The controller of a small pump must know where the rotor's four needles stand. A slotted optical sensor watches the drive shaft, and this part gives it one light pulse for each needle.

Positions along the shaft count from the motor's mounting face.
- Motor shaft: 5 mm, 24 long, with a flat 0.5 mm deep from 9 mm to its end.
- The motor's bracket and its screw heads take the first 6.5 mm.
- A coupling covers the shaft from 17 mm on.
- Sensor: 4 mm gap centred at 15.5 mm. Its beam crosses 17 mm from the shaft's axis, and the gap's floor is 22.5 mm from it.
- The part must hold its angle through starts and reversals, and be set and fixed from the side.

It runs dry, inside the housing. We need 500 a year.

Only 10.5 mm of shaft is free between bracket and coupling, and the sensor sits at the coupling's end of it. So the disc goes at one end and its hub points back toward the motor.

It is turned in one piece from 6061-T6, which is opaque and takes a thread, and is left bare as it runs dry. The disc is 40 mm across and 1.5 thick. That leaves 1.25 mm on each side in the sensor's gap, 2.5 mm to its floor, and 0.75 mm to the coupling. Four 2.5 mm holes on a 17 mm radius let the beam through, one for each needle.

The hub is 14 mm in diameter and ends 8 mm from the motor's face. An M3 set screw, 4 mm from the disc's middle, lands on the shaft's flat at 11.5 mm, so the angle cannot creep.

CAD program (FreeCAD, mm):

```python
"""Index vane. z = 0 is the disc's middle, 15.5 mm from the motor's mounting face; z points to the motor."""

import math

import FreeCAD as App
import Part
from FreeCAD import Vector

DRIVE_D = 5
NEEDLES = 4
VANE_D = 40
VANE_T = 1.5
VANE_HUB_D = 14
VANE_HUB_L = 7.5
VANE_SCREW = 4
INDEX_R = 17
RIGHT = Vector(1, 0, 0)

bottom = -VANE_T / 2

disc = Part.makeCylinder(VANE_D / 2, VANE_T, Vector(0, 0, bottom))
hub = Part.makeCylinder(VANE_HUB_D / 2, VANE_HUB_L)
vane = disc.fuse(hub).removeSplitter()

holes = [Part.makeCylinder(DRIVE_D / 2, VANE_T + VANE_HUB_L + 2, Vector(0, 0, bottom - 1))]
for i in range(NEEDLES):
    angle = 2 * math.pi * i / NEEDLES
    place = Vector(INDEX_R * math.cos(angle), INDEX_R * math.sin(angle), bottom - 1)
    holes.append(Part.makeCylinder(1.25, VANE_T + 2, place))
holes.append(Part.makeCylinder(3 / 2, VANE_HUB_D / 2, Vector(0, 0, VANE_SCREW), RIGHT))

result = vane.cut(holes)
Part.show(result)
```
